In a servo motor's stator, something has to keep the copper wire off the steel of each slot.

- The slot runs through a core 60 mm long. Measured from the shaft's axis, it is 11.4 mm wide at 42.5 mm and 16.9 mm wide at 52.8 mm, with straight sides and a shallow V for a floor that reaches 55.1 mm.
- Its mouth toward the bore, 2.8 mm wide, must stay open for the winding needle. A wedge closes it afterwards from inside the slot.
- The winding is fed by a 400 V class drive. Wire and core must lie at least 3 mm apart along any surface at the core's ends.
- Every bit of slot area taken is lost to copper.
- Winding insulation is class F, and is varnished after winding.
- Twelve slots a motor make 72,000 a year.

A separate strip for each wall would leave seams in the corners, just where wire is pulled tight. One unbroken sheet avoids them: it runs from one lip of the mouth, round both sides and the floor, to the other lip.

The sheet is PET film faced with aramid paper for class F, and only 0.25 mm thick, so it leaves the room to copper. It is cut on a steel-rule die and creased hot over a form. Five creases follow the slot's corners, with an inside radius of 0.3 mm, and 0.02 mm of play lets it slide in from the end.

Its length is 67 mm. That leaves 3.5 mm standing out of the core at each end, which gives the distance asked for. The lips lie flat behind the tooth tips and stop at the mouth, so the needle has its way and the wedge can later press on them. Coil and varnish hold it.

The model, in CadQuery:

```python
"""Slot liner. One folded sheet that lines the whole slot, and stands out of the stack at both ends."""

import math
import cadquery as cq

sheet_t, sheets = 0.5, 120
stack_len = sheet_t * sheets
teeth = 12
tooth_w = 11
neck_r = 42.5
slot_r = 53.2
slot_mouth = 2.8
liner_t, liner_play, liner_overhang, liner_bend_r = 0.25, 0.02, 3.5, 0.3


def polar(r, angle):
    return r * math.cos(math.radians(angle)), r * math.sin(math.radians(angle))


tooth_angle = 360 / teeth


def slot_wall(inset=0):
    """The corners of one slot, which lies about +X, from one lip of its mouth round to the other."""
    cos, sin = polar(1, tooth_angle / 2)
    lip, flank, yoke = neck_r + inset, tooth_w / 2 + inset, slot_r - inset
    side = [(lip, slot_mouth / 2 - min(inset, 0)), (lip, (lip * sin - flank) / cos), (yoke * cos + flank * sin, yoke * sin - flank * cos)]
    return [(x, -y) for x, y in side] + [(yoke / cos, 0)] + side[::-1]


liner_len = stack_len + 2 * liner_overhang

outside, inside = slot_wall(liner_play), slot_wall(liner_play + liner_t)
part = cq.Workplane("XY").polyline(outside + inside[::-1]).close().extrude(liner_len)
for wall, radius in ((inside, liner_bend_r), (outside, liner_bend_r + liner_t)):
    bends = [
        part.edges("|Z").edges(cq.selectors.NearestToPointSelector((x, y, liner_len / 2))).val()
        for x, y in wall[1:-1]
    ]
    part = part.newObject(bends).fillet(radius)

result = part
```
